- Holds a single-board computer on edge inside a robot's hull, with a driver board stacked on it. Together they weigh under 100 g.
- Datum: the computer's front edge, and the top of the hull's floor. The deck's underside is 62 mm up. Floor and deck are 5 mm thick.
- Computer: 85 mm long, from 2 to 58 mm up. M2.5 holes at 3.5 and 61.5 mm back, 5.5 and 54.5 mm up. It stands off this part on 3 mm spacers. Its network and USB sockets are at the rear, those for screen and power on the top edge.
- Its memory card sits at the front edge, 30 mm up, on the side facing this part. The processor is 27 mm back and 27 mm up, and needs air.
- Floor: slots 6.3 x 3.3 mm at 9 and 59 mm back; M3 screw from below, 5.5 mm ahead of the datum.
- Deck: slot 11.3 x 3.3 mm at 55 mm back.
- Plugs are pushed in from the rear, and from above through windows in the deck.
- 3,000 a year, for indoor use.

Under 100 g needs no more than 3 mm acrylic, cut by laser. Its thickness also suits the 3.3 mm slots in floor and deck.

The plate fills the 62 mm between them. Two 6 mm tabs below and one 11 mm tab above hold it upright, and their ends take the push of a plug from the rear. The floor takes that of a plug from above. One M3 screw into a nut trapped in a T-slot holds it down. That screw lies ahead of the computer, so a low foot runs 11 mm forward of the datum while the rest of the front edge stays 1 mm ahead of the board.

At the rear the plate ends 67 mm back, 4 mm past the edge of the last mounting holes. The rear sockets overhang it and need no support there.

A 40 mm square window gives the processor air from behind, and leaves strips of 10 and 12 mm below and above. A notch 9 mm deep and 18 mm high in the front edge lets a finger reach the memory card.

CAD program (build123d, mm):

```python
"""Computer plate, drawn flat: x runs to the robot's rear, and y up. The brief's datum lies at x = -29, y = 15."""

from build123d import *

THIN, THICK = 3, 5  # the two gauges of acrylic
LEAD_IN = 0.8  # at the tip of each tab
M3_HOLE = 3.2
NUT_POCKET = (2.6, 5.7)  # T-slot for an ISO 4032 M3 nut
FLOOR_Z, DECK_Z = 10, 77  # undersides
FLOOR_TOP = FLOOR_Z + THICK
TAB = 11
NUT_AT, T_SLOT_L = 3.4, 8  # T-slots for an M3x12 through 5 mm
PI_L = 85
PI_W = 56
PI_HOLES, PI_HOLE_D = [(u, v) for u in (3.5, 61.5) for v in (3.5, 52.5)], 2.7
PI_FRONT, PI_TOP = -29, 73
CARRIER_ENDS = (-40, 38)
CARRIER_SCREW_Y = -34.5
CARRIER_TAB_YS, CARRIER_TOP_TAB_Y, SHORT_TAB = (-20, 30), 26, 6
CARRIER_WINDOW, CARD_NOTCH = (40, 40), (18, 18)
SUB = Mode.SUBTRACT


def profile(points):
    """A face through the points; a third number rounds that corner."""
    if sum(a[0] * b[1] - b[0] * a[1] for a, b in zip(points, points[1:] + points[:1])) < 0:
        points = points[::-1]
    with BuildSketch(mode=Mode.PRIVATE) as face:
        Polygon(*[p[:2] for p in points], align=None)
        for x, y, r in (p for p in points if len(p) == 3):
            fillet(face.vertices().sort_by_distance((x, y, 0))[0], r)
    return face.sketch


def box(x0, x1, y0, y1, mode=Mode.ADD):
    with Locations(((x0 + x1) / 2, (y0 + y1) / 2)):
        Rectangle(abs(x1 - x0), abs(y1 - y0), mode=mode)


def holes(d, *places):
    with Locations(*places):
        Circle(d / 2, mode=SUB)


def tab(at, angle, width, length):
    """From an edge outward."""
    half = [(0, width / 2), (length - LEAD_IN, width / 2), (length, width / 2 - LEAD_IN)]
    with Locations(Location(at, angle)):
        add(profile(half + [(x, -y) for x, y in half[::-1]]))


def t_slot(at, angle, width):
    """Screw channel and nut pocket, from an edge inward."""
    with Locations(Location(at, angle)):
        box(-1, T_SLOT_L, -width / 2, width / 2, SUB)
        box(NUT_AT, NUT_AT + NUT_POCKET[0], -NUT_POCKET[1] / 2, NUT_POCKET[1] / 2, SUB)


with BuildPart() as plate:
    with BuildSketch():
        add(profile([(CARRIER_ENDS[0], FLOOR_TOP), (CARRIER_ENDS[1], FLOOR_TOP), (CARRIER_ENDS[1], DECK_Z), (PI_FRONT - 1, DECK_Z), (PI_FRONT - 1, 32), (CARRIER_ENDS[0], 25)]))
        for y in CARRIER_TAB_YS:
            tab((y, FLOOR_TOP), -90, SHORT_TAB, THICK)
        tab((CARRIER_TOP_TAB_Y, DECK_Z), 90, TAB, THICK)
        t_slot((CARRIER_SCREW_Y, FLOOR_TOP), 90, M3_HOLE)
        with Locations((PI_FRONT - 1, PI_TOP - PI_W / 2)):
            RectangleRounded(*CARD_NOTCH, 4, mode=SUB)  # for a finger at the memory card
            with Locations((PI_L / 2 - 5, 0)):
                RectangleRounded(*CARRIER_WINDOW, 4, mode=SUB)  # air behind the processor
        holes(PI_HOLE_D, *[(PI_FRONT + u, PI_TOP - v) for u, v in PI_HOLES])
    extrude(amount=THIN)

result = plate.part
```
